Background: on each arm of a toy drone a small motor stands upright beside the rotor shaft and sticks out of the shell. It needs a cover that keeps fingers and grass off, lets heat out and stops the motor creeping up. 400,000 a year.

Heights count from the shell's joint, distances from the rotor axis.
- Motor: 8.5 mm across, 15.65 mm inboard, top at 20 mm. It loses about 0.55 W in its winding in hover. Two 0.7 mm leads leave its top and run down its inboard side.
- Shaft tube: 5.6 mm across, top at 16.2 mm, with a ledge at 13.6 mm. A 3.6 mm rotating sleeve leaves it upward.
- Shell opening: 4.15 mm radius round the rotor axis, 6.05 mm round a point 16.1 mm inboard. Beside it, 6 mm inboard, the shell's underside is at about 10.2 mm. The shell goes on after this cover.
- Propeller blades pass above 36 mm.

Since the shell goes on last, it can do the fastening: two lugs, 11.8 mm over their ends and topping out at 10.1 mm, lie under the shell and save any screws. The cover is polypropylene, moulded with 0.75 mm walls and 1 degree of draft, because it has to take knocks and weigh little.

A low saddle reaches over the shaft tube. A collar with a 5.65 mm bore centres it there and rests on the ledge, and the sleeve turns freely in the open top. Over the motor a tower, 11.4 mm across at its foot, rises to 23.4 mm. It is centred 16.1 mm inboard, 0.45 mm further than the motor, which makes room for the leads.

Two ribs under the roof end 0.1 mm above the can and keep it down. Four slots let the warm air out. They start 2.2 mm wide and widen upward through the roof's edge, so the mould forms them without slides.

The model, in OpenSCAD:

```openscad
// Motor cap. A saddle that slides over the shaft tube and a vented tower over the motor.
// Two lugs under the shell keep it on, and two ribs keep the motor down.

$fn = 96;
eps = 0.01;

DRAFT = 0.6;
SHUT_OFF = 3;  // the lean of an edge beside which the halves of a mould shut on each other
CAP = [4, 5.9, 16.1];
CAP_BOTTOM = 8;
CAP_SADDLE = 17;
CAP_TOP = 23.4;
CAP_WALL = 0.75;
CAP_SEAT = 13.6;
CAP_LUG = 10.1;
CAP_DRAFT = 1;
TOWER_D = 11.4;
CAP_SLOT_W = 2.2;
CAP_SLOT_Z = 18;
MODULE = 0.4;
PINION_TEETH = 11;
GEAR_TEETH = 67;
CENTRES = MODULE * (PINION_TEETH + GEAR_TEETH) / 2 + 0.05;
MOTOR_L = 20;
TUBE_D = 5.6;

roof = CAP_SADDLE - CAP_WALL;
bore = TUBE_D + 0.05;
tower_fillet = 0.8;

function slope(degrees) = tan(degrees);

// Two circles and their tangents: one on the rotor shaft, one further inboard.
// Narrows from the bottom of the cap toward end by its draft.
module saddle(end, grow = 0, below = 0) {
    height = end - CAP_BOTTOM;
    hull()
        for (post = [[0, CAP[0]], [-CAP[2], CAP[1]]])
            translate([post[0], 0, CAP_BOTTOM - below])
                cylinder(h = height + below,
                         r1 = post[1] + grow + below * slope(CAP_DRAFT),
                         r2 = post[1] + grow - height * slope(CAP_DRAFT));
}

module tower() {
    z = CAP_TOP - tower_fillet;
    x = TOWER_D / 2 - (z - CAP_SADDLE) * slope(CAP_DRAFT) - tower_fillet / cos(CAP_DRAFT);
    steps = 24;
    rotate_extrude()
        polygon(concat(
            [[0, CAP_SADDLE - eps], [TOWER_D / 2, CAP_SADDLE - eps], [TOWER_D / 2, CAP_SADDLE]],
            [for (i = [0 : steps])
                let (a = CAP_DRAFT + (90 - CAP_DRAFT) * i / steps)
                [x + tower_fillet * cos(a), z + tower_fillet * sin(a)]],
            [[0, CAP_TOP]]
        ));
}

module tower_cavity() {
    d = TOWER_D - 2 * CAP_WALL + 0.02;
    height = CAP_TOP - CAP_WALL - (roof - 0.1);
    translate([0, 0, roof - 0.1])
        cylinder(h = height, r1 = d / 2, r2 = d / 2 - height * slope(CAP_DRAFT));
}

module lugs() {
    size = [3, 11.8];
    height = CAP_LUG - CAP_BOTTOM;
    narrowing = 2 * height * slope(DRAFT);
    translate([-6, 0, CAP_BOTTOM])
        linear_extrude(height = height,
                       scale = [1 - narrowing / size[0], 1 - narrowing / size[1]])
            square(size, center = true);
}

// each slot widens upward by the shut-off angle
module vent() {
    foot = CAP_SLOT_W / 2;
    reach = CAP_TOP - CAP_SLOT_Z;
    inner = TOWER_D / 2 - CAP_WALL - 0.5;
    low = CAP_SLOT_Z - reach;
    difference() {
        translate([inner, 0, 0])
            rotate([90, 0, 90])
                linear_extrude(height = TOWER_D / 2 + 1 - inner)
                    hull() {
                        translate([0, CAP_SLOT_Z + foot]) circle(foot);
                        translate([0, CAP_SLOT_Z + foot + reach])
                            circle(foot + reach * slope(SHUT_OFF));
                    }
        rotate([90, 0, 0])
            linear_extrude(height = 2 * CAP_SLOT_W, center = true)
                polygon([
                    [inner, CAP_TOP],
                    [inner - 1, CAP_TOP],
                    [inner - 1, low],
                    [inner + 2 * reach * slope(SHUT_OFF), low]
                ]);
    }
}

module cap_vents() {
    for (a = [45 : 90 : 315])
        rotate([0, 0, a]) vent();
}

// A chamfer in the mouth of the bore, which opens downward.
module lead_in(d, z, size = 0.3) {
    r = d / 2 - 0.1;
    height = size + 0.15;
    translate([0, 0, z - 0.05])
        cylinder(h = height, r1 = r + height, r2 = r);
}

module cap() {
    difference() {
        union() {
            difference() {
                union() {
                    saddle(CAP_SADDLE);
                    translate([-CAP[2], 0, 0]) tower();
                    lugs();
                }
                saddle(roof, -CAP_WALL, eps);
                translate([-CAP[2], 0, 0]) tower_cavity();
            }
            for (side = [1, -1])
                translate([-CENTRES - CAP_WALL / 2, side * 3.9 - 1.3, MOTOR_L + 0.1])
                    cube([CAP_WALL, 2.6, CAP_TOP - CAP_WALL - MOTOR_L]);
            translate([0, 0, CAP_SEAT])
                cylinder(h = roof - CAP_SEAT + eps, d = bore + 2 * CAP_WALL);
        }
        translate([0, 0, CAP_SEAT - 1])
            cylinder(h = CAP_SADDLE - CAP_SEAT + 2, d = bore);
        lead_in(bore, CAP_SEAT, size = 0.2);
        translate([-CAP[2], 0, 0]) cap_vents();
    }
}

cap();
```
